- Job: closes the opening in a toy cat's back and lets three lamps below shine out. 100,000 a year.
- Datum: x toward the tail from the front hip axis, heights from the floor, widths from the middle plane.
- Opening in the trunk, at the middle plane: (21.2, 106), (23.7, 94), (38.5, 85.4), (58.5, 87), (75, 91.8), (78.9, 108). Its edge curves up by 15.3 at 30 to either side.
- The outside continues the trunk's back: height 98.3 at x 23, 96.2 at 33, 103.4 at 57, 105.7 at 70.
- The trunk's two halves close on it from the sides. Under the skin they leave room for a foot at each end, 10.3 wide and 1.7 high: x 17.35 to 21.8, height 94.05 to 95.75; and x 78.9 to 83.15, height 97.85 to 99.55. A rib 1.3 thick hangs from the skin over each, at x 18.9 and 81.6; below, the trunk is hollow. Above each foot's root the opening's edge is notched, 10.3 wide, to x 21.7 and 79.
- Load: a hand, 50 N downward. It must not lift out.

The window must pass light and take a hand, so I mould it in smoked polycarbonate, which is tough as well as clear. It is a shell 1.6 mm thick whose outer face is the trunk's own surface, so the back runs on without a step.

The opening is a trough that faces upward. I keep the panel 0.15 mm inside it all round. Under a hand the panel settles on that edge, and the 50 N goes into the trunk without any fixing in its path.

Only lifting needs a hold. A foot at each end, 10 mm wide and 1.4 mm thick, reaches about 4 mm under the trunk's skin. The halves close from the sides, so the feet are trapped without screws or glue, and no fastener of its own shows through the smoked panel. The rib over each foot keeps it down. Each foot hangs from a short upright web, because the skin stands higher than the foot; the web stands in the notch in the opening's edge.

The part in CadQuery (millimetres):

```python
"""Back window, drawn in side view: x toward the tail, y up from the floor, z from the middle plane to the cat's left."""

import math
import cadquery as cq

GAP = 0.15  # round a trapped piece
CHEST, RUMP = (-36.3, 62), (105.3, 64)
BACK_LINE = [CHEST, (-33.3, 78), (-26, 90.5), (-14, 100.3), (0, 104.3), (13, 102.3), (23, 98.3), (33, 96.2), (44, 98.2), (57, 103.4), (70, 105.7), (82, 103.3), (94, 95), (102, 82), RUMP]
BELLY_LINE = [CHEST, (-35, 50), (-31, 38.5), (-23, 29), (-8, 24), (12, 24.7), (34, 26.2), (55, 26.2), (72, 26.7), (85, 30.3), (96, 39.3), (103, 52), RUMP]
FLANK_LINE = [(CHEST[0], 0), (-33.5, 14.5), (-26, 27.7), (-14, 34), (0, 35.7), (14, 33.4), (26, 29.3), (34, 28), (42, 29.2), (54, 33), (68, 35), (82, 33.5), (94, 27.5), (102, 15.5), (RUMP[0], 0)]
TRUNK_FULLNESS = [(-37, 2.3, 2.1), (0, 2.35, 2.2), (35, 2.25, 2.5), (70, 2.3, 2.35), (106, 2.2, 2.2)]  # x, and the section above and below: 2 is an ellipse
TRUNK_STATIONS = 27
WINDOW_LINE = [(21.2, 106), (22, 98.5), (23.7, 94), (29, 89.2), (38.5, 85.4), (47.5, 85.1), (58.5, 87), (69, 88.1), (75, 91.8), (78, 99), (78.9, 108)]
WINDOW_BOWL = (30, 15.3)  # the seat is a trough under that line: half width, rise
WINDOW_T, WINDOW_TAB_W, WINDOW_TAB_T = 1.6, 10, 1.4
WINDOW_TABS = [(21.8, 17.5, 94.2), (78.9, 83, 98)]  # x of the root and of the tip, and height


def sin(angle):
    return math.sin(math.radians(angle))


def cos(angle):
    return math.cos(math.radians(angle))


def shifted(points, inset):
    """The row of points moved to its right by inset."""
    ways = [(cq.Vector(points[min(k + 1, len(points) - 1)]) - cq.Vector(points[max(k - 1, 0)])).normalized() for k in range(len(points))]
    return [(x + inset * w.y, y - inset * w.x) for (x, y), w in zip(points, ways)]


def curve(points, inset=0, count=60):
    """Close points on the spline through the given ones, moved to its right by inset."""
    spline = cq.Edge.makeSpline([cq.Vector(*p) for p in points])
    return shifted([spline.positionAt(k / count).toTuple()[:2] for k in range(count + 1)], inset)


def arch(points, inset):
    """As curve, for a line that is upright at both its ends."""
    middle, reach = (points[0][0] + points[-1][0]) / 2, (points[-1][0] - points[0][0]) / 2
    unrolled = curve([(math.degrees(math.acos(round((middle - x) / reach, 9))), y) for x, y in points], count=360)
    return shifted([(middle - reach * cos(angle), y) for angle, y in unrolled], inset)


def height_at(points, x):
    k = min(max(sum(p[0] < x for p in points), 1), len(points) - 1)
    (x0, y0), (x1, y1) = points[k - 1], points[k]
    return y0 + (y1 - y0) * (x - x0) / (x1 - x0)


def oval(x, half, low, high, fullness):
    """A closed section at x, 2 x half wide from low to high; fullness (above, below) 2 is an ellipse."""
    points = []
    for angle in (180 + 22.5 * k for k in range(16)):
        n = fullness[sin(angle) < 0]
        reach = (abs(cos(angle)) ** n + abs(sin(angle)) ** n) ** (-1 / n)
        points.append(cq.Vector(x, (low + high) / 2 + (high - low) / 2 * reach * sin(angle), half * reach * cos(angle)))
    return cq.Wire.assembleEdges([cq.Edge.makeSpline(points, periodic=True, parameters=list(range(17)))])


def trunk_hull(inset):
    back, belly, flank = arch(BACK_LINE, inset), arch(BELLY_LINE, -inset), arch(FLANK_LINE, inset)
    above, below = (curve([(row[0], row[k]) for row in TRUNK_FULLNESS]) for k in (1, 2))
    middle, reach = (CHEST[0] + RUMP[0]) / 2, (RUMP[0] - CHEST[0]) / 2 - inset
    sections = []
    for k in range(TRUNK_STATIONS):
        x = middle - reach * cos(2.5 + 175 * k / (TRUNK_STATIONS - 1))
        sections.append(oval(x, height_at(flank, x), height_at(belly, x), height_at(back, x), (height_at(above, x), height_at(below, x))))
    return cq.Workplane(obj=cq.Solid.makeLoft(sections))


def window_cut(inset=0):
    (half, rise), sections = WINDOW_BOWL, []
    for side in (-1, 0, 1):
        line = [cq.Vector(x, y + abs(side) * rise, side * half) for x, y in curve(WINDOW_LINE, -inset, count=24)]
        corners = [line[-1], line[-1] + cq.Vector(0, 25, 0), line[0] + cq.Vector(0, 25, 0), line[0]]
        sections.append(cq.Wire.assembleEdges([cq.Edge.makeSpline(line), *(cq.Edge.makeLine(a, b) for a, b in zip(corners, corners[1:]))]))
    return cq.Workplane(obj=cq.Solid.makeLoft(sections))


def window_tab(root, tip, low):
    """A foot at one end of the window, which reaches under the trunk's wall."""
    way, top = math.copysign(1, root - tip), low + WINDOW_TAB_T
    corners = [(tip, low), (root + way * 1.6, low), (root + way * 2.1, low + 8), (root + way * 0.1, low + 8), (root, top), (tip, top)]
    return cq.Workplane("XY").polyline(corners).close().extrude(WINDOW_TAB_W / 2, both=True)


window = window_cut(GAP).cut(trunk_hull(WINDOW_T))
for tab in WINDOW_TABS:
    window = window.union(window_tab(*tab))

result = window.intersect(trunk_hull(0))
```
